An outdoor power transformer stands on two box-shaped skids, each on a foundation strip 280 mm wide. We need the horizontal plate that joins a skid's two upright webs. One piece must serve at two levels: with its underside on the foundation, and with its top face 130 mm above it, against the tank's floor.

Measure from the skid's centre. The webs' inner faces stand 128 mm to each side, and the webs are 1800 mm long at these levels. M24 foundation anchors rise through both levels, 840 mm to each side along the skid.

The complete transformer weighs 456 kN. Spread over both strips, that is 456 000 / (2 × 280 × 1800) = 0.45 MPa under the lower plate. Rain and standing water reach it. We build 60 transformers a year with four plates each, so 240.

The lower plate has the harder duty, so it sets the thickness for both levels. Foundation pressure bends it between the webs. A strip 1 mm wide and 256 mm long, simply supported, sees 0.45 × 256² / 8 = 3690 N·mm. At 12 mm thick its section modulus is 24 mm³, so the stress is 154 MPa. S355 leaves a margin of more than two.

The plate is a plain rectangle, 256 × 1800 mm, which fills the space between the webs over their full length. In the upper position the same rectangle closes the box and holds the webs apart.

Two 28 mm holes, 1680 mm apart, give each M24 anchor 2 mm of play all round for errors in the concrete. Both levels need them, because the anchors pass through both. The outline and holes are cut in one setting from flat plate, and 240 a year need no tool.

The model, in build123d:

```python
"""Skid flat."""

from build123d import *

SKID_W = 280
SKID_Y = 900
SKID_T = 12
ANCHOR_Y, ANCHOR_D = 840, 28
CUT = Mode.SUBTRACT


def both(half):
    return (-half, half)


def oblong(w, h, r=0, at=(0, 0)):
    return [(at[0] + i * w / 2, at[1] + j * h / 2, r) for i, j in ((-1, -1), (1, -1), (1, 1), (-1, 1))]


def outline(corners, plane=Plane.XY):
    """A sketch through corners (u, v) or (u, v, radius)."""
    points, arcs = [Vector(c[:2]) for c in corners], []
    for corner, before, p, after in zip(corners, points[-1:] + points, points, points[1:] + points):
        if r := sum(corner[2:]):
            a, b = (before - p).normalized(), (after - p).normalized()
            sine, cosine = (a - b).length / 2, (a + b).length / 2
            arcs.append((p + a * (r * cosine / sine), p + (a + b).normalized() * (r / sine - r), p + b * (r * cosine / sine)))
        else:
            arcs.append((p,))
    lines = [Edge.make_line(a[-1], b[0]) for a, b in zip(arcs, arcs[1:] + arcs) if (a[-1] - b[0]).length > 1e-6]
    with BuildSketch(plane) as sketch:
        make_face(lines + [Edge.make_three_point_arc(*arc) for arc in arcs if len(arc) == 3])
    return sketch.sketch


def prism(corners, span, plane=Plane.XY, mode=Mode.ADD):
    extrude(outline(corners, plane.offset(span[0])), span[1] - span[0], dir=plane.z_dir, mode=mode)


def boss(d, span, at=((0, 0),), axis="z", mode=Mode.ADD):
    """Cylinders over a span of the axis; at gives the two other coordinates in the order x, y, z."""
    k = "xyz".index(axis)
    with Locations(*[(*p[:k], sum(span) / 2, *p[k:]) for p in at]):
        Cylinder(d / 2, abs(span[1] - span[0]), rotation=((0, 90, 0), (90, 0, 0), (0, 0, 0))[k], mode=mode)


def bore(d, span, at=((0, 0),), axis="z"):
    boss(d, span, at, axis, CUT)


def plate(corners, t, *holes):
    """A flat piece on z = 0; each of holes is (diameter, places)."""
    with BuildPart() as part:
        prism(corners, (0, t))
        for d, places in holes:
            bore(d, (0, t), places)
    return part.part


def flat(w, h, t, *holes):
    return plate(oblong(w, h), t, *holes)


result = flat(SKID_W - 2 * SKID_T, 2 * SKID_Y, SKID_T, (ANCHOR_D, [(0, y) for y in both(ANCHOR_Y)]))
```
